Cover for a duplex fibre connector: it slides on from the cable's side, snaps to the inner clip, and is what fingers hold. Millimetres, y back from the plug noses, z from their axes.

The clip's frame is 10.2 by 3.8 and narrows from y22.5 to 5.6 wide at y28.2. Its front wall, 12.4 by 6.2, ends at y15.4, with side recesses 3.4 high. Four side barbs, 0.7 high at z±1.45, face forward at y19.4 and reach x±5.55. A lug below, 1.6 wide, faces forward at y17.4 and reaches z-2.55. A trigger 8.6 wide moves above, ending at y21.4.

A crimp sleeve, 3.8 across, runs to y32.3, where its shoulder narrows to 2.3 by y33; a 2.95 tube follows. A soft bend relief, 6.8 across, starts at y34.2 and pushes on.

Neighbours sit every 13.5. Side load 15 N at y37.4; -20 to 60 °C; V-0; 1,000,000 yearly.

Fingers need a stiff shell, yet it must spring over barbs once. PC-ABS V0 does both, injection-moulded on an axial core.

The body is 12.6 mm wide, leaving 0.9 mm to the next connector, with walls of about 1 mm. An opening 10 mm wide clears the trigger. Two slits underneath, run back to y 26, free the side walls and make the floor a tongue. At the lug that tongue bends 0.45 mm over 8.7 mm: 1.5 × 1 × 0.45/8.7² = 0.9 % strain. Four side windows and one below then catch the clip. Two front tongues, 3.2 mm high, fill its side recesses.

Behind the opening the shoulders taper into a round spine that meets the bend relief at 6.8 mm. That piece pushes onto a 5.0 mm spigot with a 0.3 mm bead, ramped to the rear and steep in front. Its 3.2 mm bore clears the tube. The side load puts about 5 MPa on the spigot's root.

CAD program (FreeCAD, mm):

```python
"""Housing."""

from math import radians, tan
import FreeCAD as App
import Part
from FreeCAD import Vector

DRAFT = 0.6
PLAY, CLEAR = 0.1, 0.2
BODY_W, BODY_H, BODY_R, WALL = 12.6, 6.2, 1.0, 1.0
TONGUE_Y, MOUTH_Y, DECK_Y, TAPER_Y, SHOULDER_Y, BOOT_Y = 13.8, 15.4, 21.6, 26.5, 33.3, 34.2
SHOULDER_W, SPINE_D, TONGUE_H, TONGUE_EDGE = 7.4, 7.2, 3.2, 0.4
EYE_Y, EYE_L, EYE_H, EYE_Z = 19.3, 1.7, 1.0, 1.45
ROOM_W, ROOM_H, ROOM_END = BODY_W - 2 * WALL, BODY_H - 2 * WALL, SHOULDER_Y - WALL
OPEN_W = 10.0
OPEN_R = 0.7
SLIT_W = 1.0
SLIT_Y = 26.0
SPIGOT_D, SPIGOT_BORE, SPIGOT_END, BEAD_Y, BEAD_L, BEAD_H = 5.0, 3.2, 38.7, 35.9, 1.1, 0.3
LUG_Y = 17.4
LUG_L = 2.0
LUG_W = 1.6
SLEEVE_D = 3.7
STEP_L = 0.9
BOOT_D = 6.8


def face(points):
    """The flat face inside a closed outline."""
    return Part.Face(Part.makePolygon(points + [points[0]]))


def plan_prism(side, h):
    """A prism from -h to h, its plan mirrored from one side's (x, y) points."""
    outline = side + [(-x, y) for x, y in reversed(side)]
    return face([Vector(x, y, -h) for x, y in outline]).extrude(Vector(0, 0, 2 * h))


def cross_prism(outline):
    """A prism right across the housing from (y, z) points."""
    return face([Vector(-BODY_W, y, z) for y, z in outline]).extrude(Vector(2 * BODY_W, 0, 0))


def rounded_box(length, width, height, corner, r):
    """A box with its upright edges rounded."""
    box = Part.makeBox(length, width, height, corner)
    upright = [e for e in box.Edges if abs(e.Vertexes[0].Z - e.Vertexes[1].Z) > 1e-6]
    return box.makeFillet(r, upright)


def housing_room():
    # The room for the clip and the crimp, drafted from the mouth
    def half(size, y):
        return size / 2 - (y - MOUTH_Y) * tan(radians(DRAFT))

    room = cross_prism(
        [(0, -half(ROOM_H, 0)), (ROOM_END, -half(ROOM_H, ROOM_END)), (ROOM_END, half(ROOM_H, ROOM_END)), (0, half(ROOM_H, 0))]
    )
    # for the trigger above, and slits below that let side walls and underside spring
    opening = rounded_box(OPEN_W, 2 * DECK_Y, BODY_H, Vector(-OPEN_W / 2, -DECK_Y, 0), OPEN_R)
    slits = []
    for x in (-(OPEN_W - SLIT_W) / 2, (OPEN_W - SLIT_W) / 2):
        r = SLIT_W / 2
        left, right = Vector(x - r, SLIT_Y - r, 0), Vector(x + r, SLIT_Y - r, 0)
        sides = Part.makePolygon([left, Vector(x - r, 0, 0), Vector(x + r, 0, 0), right])
        end = Part.Arc(right, Vector(x, SLIT_Y, 0), left).toShape()
        slits.append(Part.Face(Part.Wire(sides.Edges + [end])).extrude(Vector(0, 0, -BODY_H)))
    side = [(half(ROOM_W, 0), 0), (half(ROOM_W, TAPER_Y), TAPER_Y), (SHOULDER_W / 2 - 0.7 * WALL, ROOM_END)]
    plan = plan_prism(side, BODY_H)
    # for the sleeve's shoulder
    step = Part.makeCone(
        (SLEEVE_D + PLAY) / 2, SPIGOT_BORE / 2, STEP_L, Vector(0, ROOM_END, 0), Vector(0, 1, 0)
    )
    return room.multiFuse([opening] + slits).common(plan).fuse(step).removeSplitter()


def spigot(d):
    """The outline of the housing's beaded spigot, d across."""
    r = d / 2
    return (r, BOOT_Y), (r, BEAD_Y), (r + BEAD_H, BEAD_Y), (r + BEAD_H, BEAD_Y + 0.3), (r, BEAD_Y + BEAD_L), (r, SPIGOT_END)


side = [(BODY_W / 2, TONGUE_Y), (BODY_W / 2, TAPER_Y), (SHOULDER_W / 2, SHOULDER_Y)]
housing = plan_prism(side, BODY_H / 2)
bends = [e for e in housing.Edges if all(abs(v.Y - TAPER_Y) < 1e-6 for v in e.Vertexes)]
housing = housing.makeFillet(2 * BODY_R, bends)
rims = [
    e for e in housing.Edges
    if abs(e.Vertexes[0].Z - e.Vertexes[-1].Z) < 1e-6 and abs(e.Vertexes[0].Y - e.Vertexes[-1].Y) > 1e-6
]
housing = housing.makeFillet(BODY_R, rims)

# Spine
outline = [(0, DECK_Y), (SPINE_D / 2, DECK_Y), (SPINE_D / 2, SHOULDER_Y), (BOOT_D / 2, BOOT_Y), *spigot(SPIGOT_D), (0, SPIGOT_END)]
spine = face([Vector(x, y, 0) for x, y in outline]).revolve(Vector(0, 0, 0), Vector(0, 1, 0), 360)
housing = housing.fuse(spine).removeSplitter().cut(housing_room())

# The underside stays flat between its slits, and its window catches the clip's lug
underside = Part.makeBox(BODY_W, SLIT_Y, BODY_H, Vector(-BODY_W / 2, 0, -1.5 * BODY_H))
lug_window = rounded_box(
    LUG_W + 2 * CLEAR, LUG_L + CLEAR, BODY_H, Vector(-LUG_W / 2 - CLEAR, LUG_Y - PLAY, -BODY_H), CLEAR
)
bore = Part.makeCylinder(SPIGOT_BORE / 2, SPIGOT_END - TAPER_Y, Vector(0, TAPER_Y, 0), Vector(0, 1, 0))
housing = housing.cut(underside).cut(lug_window).cut(bore)

# Notches for the clip's corners, which leave two tongues
tongues = cross_prism([
    (TONGUE_Y, -TONGUE_H / 2 + TONGUE_EDGE),
    (TONGUE_Y + TONGUE_EDGE, -TONGUE_H / 2),
    (MOUTH_Y, -TONGUE_H / 2),
    (MOUTH_Y, TONGUE_H / 2),
    (TONGUE_Y + TONGUE_EDGE, TONGUE_H / 2),
    (TONGUE_Y, TONGUE_H / 2 - TONGUE_EDGE),
])
notches = Part.makeBox(
    2 * BODY_W, MOUTH_Y - TONGUE_Y, 2 * BODY_H, Vector(-BODY_W, TONGUE_Y, -BODY_H)
).cut(tongues)
housing = housing.cut(notches)

# Windows
for z in (-EYE_Z, EYE_Z):
    window = Part.makeBox(2 * BODY_W, EYE_L, EYE_H, Vector(-BODY_W, EYE_Y, z - EYE_H / 2))
    housing = housing.cut(window)

result = housing.removeSplitter()
Part.show(result)
```
